A 14 mm motor shaft with a 5 mm key drives this part of a robot gear at up to 5,500 rpm and 4.1 Nm, with the shaft's shoulder and end screw holding it lengthways. Counting from the hub-side face of a coupling disc toward the motor, the disc is 2 mm thick and has a 26.5 mm bore and two lugs on that face, 7.96 wide, 2.8 high and 17.5 to 21 mm from the axis; next comes a cam with a 26 mm bore, then a washer with a 25.2 mm bore that ends at 12.4 mm, all kept on by a 25 x 1.2 shaft circlip with 0.2 mm to spare, and the motor's shoulder stands at 17 mm. Toward the output, screw heads that turn slowly with the output begin 6 mm from the disc. Yearly need: 6,000.

Everything here is round except two notches and a keyway, so it is turned from C45 bar, notched and broached. Loads are low: the key carries 4,060 / 7 = 580 N.

A flange of 43 x 3.2 mm backs the disc and leaves 2.8 mm to the screw heads. Its two notches, 8 wide, go right through and are open outward. The lugs end 0.4 mm inside the flange, so they can't touch anything beyond it.

The barrel is 25 mm for the circlip and gives the cam 0.5 mm of float. The groove, 23.9 x 1.3, starts 15.8 mm from the flange's outer face, which leaves the 0.2 mm to spare, besides the circlip's own 0.1 in its groove. The keyway's corners lie 9.6 mm from the axis, so 2.3 mm of steel is left under the groove. The whole hub is 20.2 long and ends at the motor's shoulder.

The model, in CadQuery:

```python
"""Input hub; z = 0 is the flange's outer face, and z points to the motor. The disc's face, from which the brief counts, is at z = 3.2."""

import math
import cadquery as cq

BREAK = 0.3  # small chamfer
LEAD_IN = 0.5  # chamfer of pilots, bores and rims
ROOT_R = 0.4  # radius in turned corners
CUP_BORE_D = 61.3  # with BEARING_BORE_D, only sets how far out the notches are cut, well past the flange; BEARING_W is part of the cam's thickness and so places the circlip groove
BEARING_BORE_D, BEARING_W = 45.2, 9
BEARING_PCD = (BEARING_BORE_D + CUP_BORE_D) / 2
CAM_SHOULDER_T = 0.9
CAM_T = BEARING_W + CAM_SHOULDER_T
CAM_SEAT_DEPTH = 0.5
SLOT_W, SLOT_DEPTH, SLOT_FROM, SLOT_CORNER_R = 8, 3.2, 16, 2.2  # the notches: width, depth, start from the axis, corner radius
HUB_L, HUB_D = 20.2, 25
COUPLING_D, HUB_FLANGE_T = 43, SLOT_DEPTH
SHAFT_D, KEY_W, KEY_DEPTH = 14, 5, 2.3  # H7 with keyway to DIN 6885; the motor shaft's shoulder and end screw take the thrust
DISC_T = 2
WASHER_T = 1
CLIP_GROOVE_D = 23.9
CLIP_GROOVE_W = 1.3
END_PLAY = 0.2  # with the circlip's own, keeps the thickest sintered disc free to slide
WASHER_ON_HUB = HUB_FLANGE_T + DISC_T + CAM_T - CAM_SEAT_DEPTH
CLIP_GROOVE_AT = WASHER_ON_HUB + WASHER_T + END_PLAY


def half_section(*corners):
    """The half section of a round piece, from its corners as (diameter, height)."""
    return cq.Workplane("XZ").polyline([(d / 2, z) for d, z in corners]).close()


def rims(piece, *corners):
    """The round edges of a piece at these (diameter, height)."""
    return piece.edges("%CIRCLE").filter(
        lambda e: any(math.hypot(2 * e.radius() - d, e.Center().z - z) < 0.001 for d, z in corners))


def slot_pair(width, start, end, corner_r):
    """Two opposite slots or lugs of the coupling."""
    middle = (start + end) / 2
    return (
        cq.Sketch()
        .push([(middle, 0), (-middle, 0)])
        .rect(end - start, width)
        .reset()
        .vertices()
        .fillet(corner_r)
    )


hub = half_section(
    (SHAFT_D, 0), (COUPLING_D, 0), (COUPLING_D, HUB_FLANGE_T), (HUB_D, HUB_FLANGE_T),
    (HUB_D, CLIP_GROOVE_AT), (CLIP_GROOVE_D, CLIP_GROOVE_AT), (CLIP_GROOVE_D, CLIP_GROOVE_AT + CLIP_GROOVE_W),
    (HUB_D, CLIP_GROOVE_AT + CLIP_GROOVE_W), (HUB_D, HUB_L), (SHAFT_D, HUB_L)).revolve(360, (0, 0, 0), (0, 1, 0))
hub = rims(hub, (HUB_D, HUB_L), (SHAFT_D, HUB_L), (SHAFT_D, 0)).chamfer(LEAD_IN)
hub = rims(hub, (COUPLING_D, 0), (COUPLING_D, HUB_FLANGE_T)).chamfer(BREAK)
hub = rims(hub, (HUB_D, HUB_FLANGE_T)).fillet(ROOT_R)

slots = (
    cq.Workplane("XY")
    .placeSketch(slot_pair(SLOT_W, SLOT_FROM, BEARING_PCD / 2, SLOT_CORNER_R))
    .extrude(HUB_FLANGE_T)
)
keyway = cq.Workplane("XY").box(SHAFT_D / 2 + KEY_DEPTH, KEY_W, HUB_L, centered=(False, True, False))

result = hub.cut(slots).cut(keyway)
```
